A cover closes the belt drive in one side of a robot's arched forearm. Datum: wrist axis, on the cover's joint face; x forward, y out of the forearm, z up.

- Joint outline, as arcs (centre; radius): front (0, 0; 56), top (−325, −73; 197), upper rear (−449, 85; 39), lower rear (−458, 21; 30), hollow underside (−317, −244; 253), joined by tangents.
- Gasket under the rim: 12 wide, held at 1 mm by steel rings.
- M4 threads at (−481, 92), (−481.5, 24), (−374, 117.5), (−406, 5), (−234.5, 102), (−291, 14), (−126, 78.5), (−154, −15), (−24, 56), (−43, −41), (49.5, −4).
- Turning pulleys reach 11 mm past the joint face.
- At most 20 mm deep, and light.
- Knocks, spatter, splashed water.
- 600 a year.

The cover is about 545 mm long, arched and hollow. Die casting would need a large die for only 600 a year, and sheet would need deep forming, so it is sand cast in A356 aluminium.

It stands 17 mm high with a 3.5 mm wall, which leaves 13.5 mm inside and 2.5 mm over the pulleys. The sides have 2° of draft, and the edge rolls over on a 16 mm radius, so a knock glances off and the pattern draws easily.

Each of the eleven screws has a boss inside, 12 mm across at the joint and thicker towards the top, where it meets the skin. The screw's head sinks into an 8 mm counterbore and bears on 5 mm of metal. The boss thus presses directly on the steel ring in the gasket, and the skin isn't bent. The joint face is cast with stock and milled flat.

The part in CadQuery (millimetres):

```python
"""Far cover, on the forearm's +y side. The wrist axis is at x = 1005, z = 0, and the joint face at y = 85."""

import math
import cadquery as cq

CLEARANCE = {3: 3.4, 4: 4.5, 5: 5.5, 6: 6.6, 8: 9, 10: 11, 12: 13.5, 14: 15.5}

FOREARM_LENGTH = 1005
STOCK = 3
COVER_STOCK = 2
GASKET_T = 1
BEAM = [(547, 21, 33), (688, -244, -250), (FOREARM_LENGTH, 0, 59), (680, -73, 200), (556, 85, 42)]
BEAM_DRAFT = 2
BEAM_FACE = 84
BEAM_EDGE = BEAM_FACE * math.tan(math.radians(BEAM_DRAFT))  # the outline draws in so much at the covers
LONG_COVER_H, LONG_COVER_WALL, LONG_COVER_SEAT = 17, 3.5, 5
COVER_SPOTS = [(524, 92), (523.5, 24), (631, 117.5), (599, 5), (770.5, 102), (714, 14), (879, 78.5), (851, -15), (981, 56), (962, -41), (1054.5, -4)]


def side(y):
    """The workplane of x and z at y; it looks to the near side."""
    return cq.Workplane("XZ", origin=(0, y, 0))


def lobed(circles, plane, inset=0):
    """The closed line that wraps circles (x, y, radius) anticlockwise, drawn in by inset; a negative radius is hollow."""
    circles = [(x, y, r - inset) for x, y, r in circles]
    runs = []
    for (xa, ya, ra), (xb, yb, rb) in zip(circles, circles[1:] + circles[:1]):
        heading = math.atan2(yb - ya, xb - xa) - math.asin((rb - ra) / math.hypot(xb - xa, yb - ya))
        out_x, out_y = math.sin(heading), -math.cos(heading)
        runs.append(((xa + out_x * ra, ya + out_y * ra), (xb + out_x * rb, yb + out_y * rb)))
    line = plane.moveTo(*runs[0][0])
    for (_, end), (onward, _) in zip(runs, runs[1:] + runs[:1]):
        line = line.lineTo(*end).tangentArcPoint(onward, relative=False)
    return line.close()


def dome(height, roll, wall=0):
    """A cover's skin: drafted sides that roll over into its top. With wall, the room inside."""
    return (
        lobed(BEAM, side(joint + COVER_STOCK), wall + BEAM_EDGE)
        .extrude(height - wall + COVER_STOCK, taper=BEAM_DRAFT)
        .faces("<Y")
        .edges()
        .fillet(roll - wall)
    )


# The near cover
joint = -BEAM_FACE - GASKET_T

# Its room leaves a boss at each screw
boss = 12
cone = cq.Solid.makeCone(boss / 2, boss / 2 + 0.03 * LONG_COVER_H, LONG_COVER_H + STOCK)
bosses = side(joint + STOCK).pushPoints(COVER_SPOTS).eachpoint(cone, useLocalCoordinates=True)
room = dome(LONG_COVER_H, 16, LONG_COVER_WALL).cut(bosses)
cover = dome(LONG_COVER_H, 16).cut(room)

# Mills the joint face flat
cover = cover.cut(side(joint).center(800, 0).rect(1400, 1400).extrude(-20))

# M4 screws, with their heads sunk
cover = (
    cover.copyWorkplane(side(joint - LONG_COVER_H))
    .pushPoints(COVER_SPOTS)
    .cboreHole(CLEARANCE[4], 8, LONG_COVER_H - LONG_COVER_SEAT)
)

result = cover.mirror("XZ")
```
